The rotating bell of a drone motor carries the magnets and drives the propeller anticlockwise, seen from above. Heights are from the motor's seat.

- Fixed base: 28 mm across, its flange ending at 5 mm. The stator is 22 mm across, its core ending at 20 mm and its windings about 2 mm higher.
- Magnet ring: 26.36 mm outside, from 7.5 to 20.5 mm, glued in.
- Steel shaft: its 4.03 mm head runs from 20 to 29 mm and is pressed in.
- Propeller: seats at 28 mm. Its hub is 7 mm thick, with an 8 mm hole that has flats 7 mm apart.
- Above it: a 1.6 mm washer and a right-hand M6 nut with 10 mm of thread. The nut must not shake loose.

Peak torque is 0.12 N m, lift up to 8 N, speed up to 10,200 rpm. Cooling air must leave through the top. Dry air, up to 35 °C outside. 9,000 a year.

Magnets, shaft and propeller must all run true to one axis, so I turn the bell in one piece from 6061-T6, then mill and anodise it.

The skirt is 28 mm across like the base and starts 0.5 mm above it. Its 26.4 mm bore ends in a shoulder at 20.5 mm, which sets the magnet ring's height. The ceiling at 23 mm clears the windings. Six 4.5 mm vents in the 3.3 mm crown give 95 mm² for air.

The shaft's seat is 4 mm, so the head presses in by 0.03 mm. Aluminium outgrows the steel by only about 0.003 mm over a 60 °C rise.

The propeller's boss is 7.85 mm with flats 6.85 mm apart. It is 5 mm high, 2 mm less than the hub, so the washer clamps the hub and not the boss. The M6 stud ends at 45 mm. A blind 2.5 mm hole in its side at 41.5 mm, inside the nut's thread, takes a nylon locking pellet.

CAD program (FreeCAD, mm):

```python
"""Motor bell CCW."""

import math
import FreeCAD as App
import Part
from FreeCAD import Vector

MOTOR_D, FLANGE_H = 28, 5
STATOR_Z = 8
ROTOR_STACK = 12
BELL_GAP, BELL_BORE, BELL_STEP_BORE, BELL_HEADROOM, BELL_CAP, BELL_CHAMFER = 0.5, 26.4, 24, 3, 3.3, 2.5
BELL_VENT_R, BELL_VENT_D, BELL_VENTS = 9, 4.5, 6
MAGNET_OVER = 0.5
SHAFT_HEAD_D = 4
SHAFT_HEAD_L = 9
COLLAR_D, PROP_Z, BOSS_D, BOSS_FLATS, BOSS_H, STUD_D, STUD_TOP = 12, 28, 8, 7, 5, 6, 45  # M6 propeller seat
BOSS_PLAY, RELIEF_D, RELIEF_W = 0.15, 4.6, 2
PELLET_D = 2.5
PELLET_L = 2.5
PELLET_Z = 41.5


def half_section(points):
    """The half section (radius, z) of a round piece."""
    corners = [Vector(r, 0, z) for r, z in points]
    return Part.Face(Part.makePolygon(corners + corners[:1]))


def bell_inside(stack):
    """Half section of a bell's hollow, from the shaft's seat out to the rim."""
    top, rim = STATOR_Z + stack, FLANGE_H + BELL_GAP
    return [(SHAFT_HEAD_D / 2, top + BELL_HEADROOM + 0.3), (SHAFT_HEAD_D / 2 + 0.3, top + BELL_HEADROOM), (BELL_STEP_BORE / 2, top + BELL_HEADROOM),
            (BELL_STEP_BORE / 2, top + MAGNET_OVER), (BELL_BORE / 2, top + MAGNET_OVER), (BELL_BORE / 2, rim + 0.3), (BELL_BORE / 2 + 0.3, rim)]


def bell_skirt(stack):
    crown = STATOR_Z + stack + BELL_HEADROOM + BELL_CAP
    return [(MOTOR_D / 2, FLANGE_H + BELL_GAP), (MOTOR_D / 2, crown - BELL_CHAMFER), (MOTOR_D / 2 - BELL_CHAMFER, crown)]


def shaft_socket(stack):
    """The blind end of the shaft's reamed seat, with the drill's point."""
    end, drill = STATOR_Z + stack + SHAFT_HEAD_L + 0.3, SHAFT_HEAD_D / 2 - 0.1
    return [(0, end + 0.6 + drill * math.tan(math.radians(20))), (drill, end + 0.6), (drill, end), (SHAFT_HEAD_D / 2, end)]


def bell_nose():
    """Half section of the collar, the propeller's boss, the relief and the stud."""
    crown, boss, boss_top, stud = bell_skirt(ROTOR_STACK)[-1][1], (BOSS_D - BOSS_PLAY) / 2, PROP_Z + BOSS_H, STUD_D / 2
    return [(COLLAR_D / 2, crown), (COLLAR_D / 2, PROP_Z), (boss, PROP_Z), (boss, boss_top - 0.4), (boss - 0.4, boss_top), (RELIEF_D / 2, boss_top),
            (RELIEF_D / 2, boss_top + RELIEF_W), (stud, boss_top + RELIEF_W), (stud, STUD_TOP - 0.7), (stud - 0.7, STUD_TOP)]


PELLET_SEAT = Vector(0, STUD_D / 2 - PELLET_L, PELLET_Z)

crown = bell_skirt(ROTOR_STACK)[-1][1]
profile = half_section(shaft_socket(ROTOR_STACK) + bell_inside(ROTOR_STACK) + bell_skirt(ROTOR_STACK) + bell_nose() + [(0, STUD_TOP)])
bell = profile.revolve(Vector(0, 0, 0), Vector(0, 0, 1), 360)

for i in range(BELL_VENTS):
    angle = 2 * math.pi * i / BELL_VENTS
    base = Vector(BELL_VENT_R * math.cos(angle), BELL_VENT_R * math.sin(angle), crown - BELL_CAP)
    bell = bell.cut(Part.makeCylinder(BELL_VENT_D / 2, BELL_CAP, base))

for side in (1, -1):  # flats that drive the propeller
    y = side * ((BOSS_FLATS - BOSS_PLAY) / 2 + 1)
    bell = bell.cut(Part.makeBox(BOSS_D, 2, BOSS_H, Vector(-BOSS_D / 2, y - 1, PROP_Z)))

point = 0.3 * PELLET_D
bell = bell.cut(Part.makeCylinder(PELLET_D / 2, STUD_D, PELLET_SEAT, Vector(0, 1, 0)))
bell = bell.cut(Part.makeCone(0, PELLET_D / 2, point, PELLET_SEAT - Vector(0, point, 0), Vector(0, 1, 0)))

result = bell.removeSplitter()
Part.show(result)
```
